When a beach chair is folded, short links guide the foot of its backrest over the rear leg; when it is open, they hold that foot against the sitter's lean. Each link joins two parallel 4.8 mm pins, 89.9 mm apart, and turns on both, lying flat against 15 mm nylon washers whose faces are in one plane. It is pulled with up to about 150 N, must stand salt water and sand, and is needed 800,000 times a year.

A flat strap does this: the pins are parallel, the washers lie in one plane and the load is a straight pull. At 800,000 a year it is blanked from S235 strip, with both holes and the outline struck in one stroke so that the pitch can't drift. It is then tumbled and powder coated.

- **Ends:** round and 16 mm wide, so they cover the 15 mm washers.
- **Holes:** 5.2 mm, which leaves 0.4 mm over the pins for coating and play. They are much wider than the strip is thick, so the punches are sturdy.
- **Thickness:** 1.9 mm. Beside a hole the stress is 150 / (10.8 × 1.9) = 7 MPa, so strength doesn't govern. The 5.4 mm of metal on each side of the hole is ample for clean piercing.

The outline is symmetrical, so the link fits either way round.

The part in CadQuery (millimetres):

```python
"""Link."""

from math import cos, dist, radians, sin
import cadquery as cq

TUBE_D = 19.05
TUBE_R = TUBE_D / 2
LEG_ANGLE = 50.5
LEG = 209
LEG_PIVOT = 160
ARM_ANGLE = 6.5
ARM_PIVOT = 339
REAR_LEG_ANGLE = 36
REAR_LEG = 120
REAR_PIVOT = 67
RAIL_ANGLE = 8.5
BACK_LEAN = 19.5
BACK_PIVOT = 348
LINK_PIVOT = BACK_PIVOT + 102
LINK_W = 16
LINK_T = 1.9
SHORT_D = 4.8
PIVOT_PLAY = 0.4  # powder and zinc take about 0.16 of it
SHORT_HOLE = SHORT_D + PIVOT_PLAY


def step(point, length, angle):
    """The point (y, z) that lies length away, at an angle above the rearward level."""
    return point[0] + length * cos(radians(angle)), point[1] + length * sin(radians(angle))


BACK_ANGLE = 90 - BACK_LEAN
FRONT_FOOT = (0, TUBE_R)
A = step(FRONT_FOOT, LEG_PIVOT, LEG_ANGLE)
B = step(step(FRONT_FOOT, LEG, LEG_ANGLE), ARM_PIVOT, ARM_ANGLE)
TOP = step(B, BACK_PIVOT, BACK_ANGLE)
C = step(TOP, -LINK_PIVOT, BACK_ANGLE)
RAIL_PIVOT = (A[1] - TUBE_R - REAR_LEG * sin(radians(REAR_LEG_ANGLE))) / sin(radians(RAIL_ANGLE))  # both feet on the floor
REAR_FOOT = step(step(A, RAIL_PIVOT, -RAIL_ANGLE), REAR_LEG, -REAR_LEG_ANGLE)
D = step(REAR_FOOT, -REAR_PIVOT, -REAR_LEG_ANGLE)
LINK_PITCH = dist(C, D)

link = (
    cq.Workplane("XY")
    .slot2D(LINK_PITCH + LINK_W, LINK_W, 90)
    .pushPoints([(0, -LINK_PITCH / 2), (0, LINK_PITCH / 2)])
    .circle(SHORT_HOLE / 2)
    .extrude(LINK_T / 2, both=True)
)

result = link
```
